Design the upper end of a small air cylinder: it guides and seals a 12 mm rod and stops the piston. 300 are made a year.

Heights are from a shoulder in the cylinder, positive upwards.
- Bore: 25 mm below the shoulder, 26 mm above it.
- A retaining ring's lower face is at 2.5. The ring must take all thrust.
- The piston's washer, 24 mm in diameter, must stop at -26.8.
- Air for the rod side enters through a 2.5 mm cross hole at -27.5, which must stay open at that stop.
- Two levers have 8 mm hubs whose undersides are at 6, beside the rod. Until their pins are fitted, something must hold them near that height.
- Pressure up to 0.7 MPa; piston thrust up to 344 N.
- The rod runs at 100 mm/s, and its guide must be replaceable.

Thrust, sealing and guiding all share one axis, so this is a turned piece of 6061-T6, with outside and bore finished in one chucking. A bought sintered bronze bush, 12 x 18 x 12, guides the rod. It also shuts the rod's O-ring into a 15.4 mm pocket above it.

The guide is 32.6 mm long. Its flange lies between shoulder and retaining ring and stays 0.1 mm off the shoulder, so air and piston thrust press it against the ring. An outer O-ring seals it in the 25 mm bore, 7.5 mm up from the lower end.

That end is a nose, 21.6 mm in diameter and 3 long. It stops the washer and leaves a 1.7 mm gap all round, so the cross hole stays open. On top, a 16 mm boss ends 0.2 mm below the lever hubs and carries them until their pins are in. The retaining ring sets its width: the eyes of a DIN 472 ring for a 26 mm bore are up to 4.7 mm deep and leave only 26 - 2 x 4.7 = 16.6 mm between them and the far side's equal while the ring is squeezed through the bore. They pass the boss with 0.3 mm to spare; one of 17.5 mm would be 0.45 mm in their way. At 16 mm it still carries the hubs, which are lowest 8 mm from the axis: the boss's flat top ends at 7.7 mm, where they are only 0.01 mm higher.

The model, in CadQuery:

```python
"""Rod guide, drawn upwards from its lower end, which lies 26.8 below the cylinder's shoulder."""

import cadquery as cq

JAW_STROKE = 8  # each jaw
GRIP_BORE, ROD_D = 25, 12
LEAD_IN = 0.3
THICK_GLAND = 1.7
THICK_GROOVE = 2.5
GUIDE_BORE = 26
CYLINDER_FLOOR = -49.5
GUIDE_CLIP_Z = 2.5
PIVOT_Z = 10
PISTON_STROKE = JAW_STROKE + 0.2  # makes up for the play at both heads of a lever
PISTON_H = 12.5
KEEPER = (8.4, 24, 2)
BUSH = (12, 18, 12)
GUIDE_NOSE, GUIDE_SEAL_Z, GUIDE_PLAY = (21.6, 3), 7.5, 0.05
GUIDE_ROD_HOLE, GUIDE_END_PLAY = 12.2, 0.1  # air holds the guide against its retaining ring, so far off the shoulder
GUIDE_BOSS, GUIDE_BOSS_GAP = 16, 0.2  # the levers' hubs rest on it until their pins are in; the squeezed retaining ring's eyes pass it
LEVER_HUB = 8
GUIDE_FOOT = CYLINDER_FLOOR + PISTON_H + KEEPER[2] + PISTON_STROKE
GUIDE_RIM = GUIDE_CLIP_Z - GUIDE_FOOT
GUIDE_H = PIVOT_Z - LEVER_HUB / 2 - GUIDE_BOSS_GAP - GUIDE_FOOT


def half_section(points, plane="XZ"):
    """The sketch of a turned piece from its (radius, height) corners."""
    return cq.Workplane(plane).polyline(points).close()


def groove(r, root, z, width):
    """The four corners of a groove, from below."""
    return [(r, z - width / 2), (root, z - width / 2), (root, z + width / 2), (r, z + width / 2)]


def guide_profile(grooves=True):
    nose, r, head = GUIDE_NOSE[0] / 2, (GRIP_BORE - GUIDE_PLAY) / 2, (GUIDE_BORE - GUIDE_PLAY) / 2
    seal = groove(r, GRIP_BORE / 2 - THICK_GLAND, GUIDE_SEAL_Z, THICK_GROOVE) if grooves else []
    flange, boss = GUIDE_END_PLAY - GUIDE_FOOT, GUIDE_BOSS / 2
    return [(nose, 0), (nose, GUIDE_NOSE[1]), (r - 0.5, GUIDE_NOSE[1]), (r, GUIDE_NOSE[1] + 0.5), *seal, (r, flange), (head, flange), (head, GUIDE_RIM),
            (boss, GUIDE_RIM), (boss, GUIDE_H - LEAD_IN), (boss - LEAD_IN, GUIDE_H)]


def guide_bore_profile():
    """The bush's seat and the rod seal's pocket, from the nose up."""
    seat, pocket, top = BUSH[1] / 2, ROD_D / 2 + THICK_GLAND, BUSH[2] + THICK_GROOVE
    return [(seat + LEAD_IN, 0), (seat, LEAD_IN), (seat, BUSH[2]), (pocket, BUSH[2]), (pocket, top), (GUIDE_ROD_HOLE / 2, top), (GUIDE_ROD_HOLE / 2, GUIDE_H)]


guide = half_section([*guide_profile(), *reversed(guide_bore_profile())]).revolve(360, (0, 0, 0), (0, 1, 0))

result = guide
```
